We need the middle housing of an 80 mm square servo motor. It holds the stator, takes about 52 W of heat from it and spaces two end brackets 50.5 mm apart. Depths run from its front end, in mm; x and y from the axis.

- Stator: steel, 74.1 across, from 3.5 to 41.5. A notch 2.6 wide at y = 10 on the -x side, its floor at x = -33.9, can key it. It must hold 3.82 N m up to 100 °C.
- Bracket spigots: 74.06 x 3 in front, 73.02 x 2 behind. Each bracket has a 2.2 hole, 4 deep, at (15.5, -36.5) to set its angle.
- M3 tie screws run through at (21, 35.5) and every 90° from there.
- Four M3 cover screws are screwed into the rear bracket from behind, at (-21, 35.5) and every 90° from there. Their tips end at the rear joint and need room in front of it.
- M6 mounting screws on a 90 circle at 45° are reached past the corners.
- A 7 mm cable enters from +y at 48. Its outlet, 15 x 21, straddles the rear joint and seals on a flat at y = 39.7.

Yearly need: 20,000.

The section is the same from end to end, so I extrude it in 6063-T6, which conducts heat well, and saw it to length. A casting's draft would eat into the wall, which is only 2 mm at the corner recesses.

The bore is 74 mm, 0.1 under the stator, and the frame is shrunk on. At 80 K warmer, aluminium gains 0.07 mm on steel. Bore and stator may each be 0.015 mm off, which can take the other 0.03, so friction alone isn't safe at 100 °C. A cross hole at depth 16.5 takes a pressed 2.5 mm pin that reaches into the stator's notch.

Behind the stator the bore steps to 73 mm, which gives it a stop. The shrink fit widens both ends slightly, and the spigots then fit closely.

Eight 3.8 mm holes run lengthwise, four of them for the tie screws and four as room for the cover screws' tips. A 2 mm dowel is pressed into each end. The cable port, 8.6 mm, breaks out at the rear end, so the lead is laid in and not threaded. The outlet's seat is milled 0.3 deep.

The model, in build123d:

```python
"""Frame. z = 0 is the front end, and depths run toward -z. The stator is shrunk into the bore, against its step.

A name that ends in _AT is a depth behind the motor's mounting face, which lies 11.5 ahead of the frame's front end.
"""

from math import cos, radians, sin
from build123d import *

SIZE = 80
HALF = SIZE / 2
RECESS, RECESS_R, EDGE_R = 14.5, 7, 1.2  # corner recesses: the key's way to the mounting screws
FRAME_AT = 11.5
REAR_AT = 62
FRAME_LENGTH = REAR_AT - FRAME_AT
LEAD_IN = 0.4
SCREW_X, SCREW_Y = 21, 35.5  # tie screws lie on one side of each recess, cover screws on the other
TIE_SCREWS = [(SCREW_X, SCREW_Y), (-SCREW_Y, SCREW_X), (-SCREW_X, -SCREW_Y), (SCREW_Y, -SCREW_X)]
COVER_SCREWS = [(-x, y) for x, y in TIE_SCREWS]
DOWEL = (2, 8)
DOWEL_PLACE = (15.5, -36.5)
DOWEL_SEAT_DEEP = 5.5
DOWEL_FIT = 0.02
FRAME_BORE, REAR_BORE, FRAME_HOLE_D = 74, 73, 3.8
PORT_AT = 59.5
PORT_D = 8.6  # open toward the rear, so that the power lead is laid in
OUTLET_SEAT, OUTLET_SEAT_PLAY, OUTLET_SEAT_R = HALF - 0.3, 0.3, 1.5
STATOR_PIN = (2.5, 6)
STATOR_PIN_AT = 28
STATOR_PIN_Y = 10
LAMINATION, SHEETS, STACK_AT = 0.5, 76, 15
STACK = LAMINATION * SHEETS
OUTLET = (15, 21, 5)


def rounded(corners, z=0, plane=Plane.XY):
    """An outline through corners (x, y) or (x, y, radius)."""
    with BuildSketch(plane.offset(z)) as outline:
        Polygon(*[corner[:2] for corner in corners], align=None)
        for x, y, *radius in corners:
            if any(radius):
                fillet(outline.vertices().sort_by_distance((x, y, 0))[0], *radius)
    return outline.sketch


def profile(*points):
    """Half of a round piece's section, as (radius, z)."""
    return rounded(points, plane=Plane.XZ)


def circles(places, diameter, z=0):
    with BuildSketch(Plane.XY.offset(z)) as holes:
        with Locations(*places):
            Circle(diameter / 2)
    return holes.sketch


def spun(corners, angle):
    c, s = cos(radians(angle)), sin(radians(angle))
    return [(x * c - y * s, x * s + y * c, radius) for x, y, radius in corners]


def repeated(corners, count, start=0):
    return [corner for k in range(count) for corner in spun(corners, start + 360 * k / count)]


FLAT = HALF - RECESS
BODY_CORNERS = repeated([(HALF, FLAT, EDGE_R), (FLAT, FLAT, RECESS_R), (FLAT, HALF, EDGE_R)], 4)
OUTLET_SEAT_WIDE, OUTLET_SEAT_AT = OUTLET[1] + 2 * OUTLET_SEAT_PLAY, PORT_AT - OUTLET[0] / 2 - OUTLET_SEAT_PLAY


def outlet_seat(origin_at):
    """The seat's outline on a piece whose z = 0 lies at that depth. It runs out at the rear."""
    with BuildSketch(Plane.XZ.offset(-OUTLET_SEAT)) as seat:
        with Locations((0, origin_at - OUTLET_SEAT_AT)):
            RectangleRounded(OUTLET_SEAT_WIDE, 2 * OUTLET[0], OUTLET_SEAT_R, align=(Align.CENTER, Align.MAX))
    return seat.sketch


step = STACK_AT + STACK - FRAME_AT
with BuildPart() as frame:
    extrude(rounded(BODY_CORNERS), amount=-FRAME_LENGTH)
    revolve(profile((0, 0), (FRAME_BORE / 2 + LEAD_IN, 0), (FRAME_BORE / 2, -LEAD_IN), (FRAME_BORE / 2, -step), (REAR_BORE / 2, -step),
                    (REAR_BORE / 2, LEAD_IN - FRAME_LENGTH), (REAR_BORE / 2 + LEAD_IN, -FRAME_LENGTH), (0, -FRAME_LENGTH)), Axis.Z, mode=Mode.SUBTRACT)
    with Locations(*TIE_SCREWS, *COVER_SCREWS):
        Hole(FRAME_HOLE_D / 2)
    with BuildSketch(Plane.XZ):
        with Locations((0, FRAME_AT - PORT_AT)):
            Circle(PORT_D / 2)
    extrude(amount=-HALF, mode=Mode.SUBTRACT)
    extrude(outlet_seat(FRAME_AT), amount=-1, mode=Mode.SUBTRACT)
    for z, deep in ((0, -DOWEL_SEAT_DEEP), (-FRAME_LENGTH, DOWEL_SEAT_DEEP)):
        extrude(circles([DOWEL_PLACE], DOWEL[0] - DOWEL_FIT, z), amount=deep, mode=Mode.SUBTRACT)
    with BuildSketch(Plane.YZ):
        with Locations((STATOR_PIN_Y, FRAME_AT - STATOR_PIN_AT)):
            Circle((STATOR_PIN[0] - DOWEL_FIT) / 2)
    extrude(amount=-HALF, mode=Mode.SUBTRACT)

result = frame.part
```
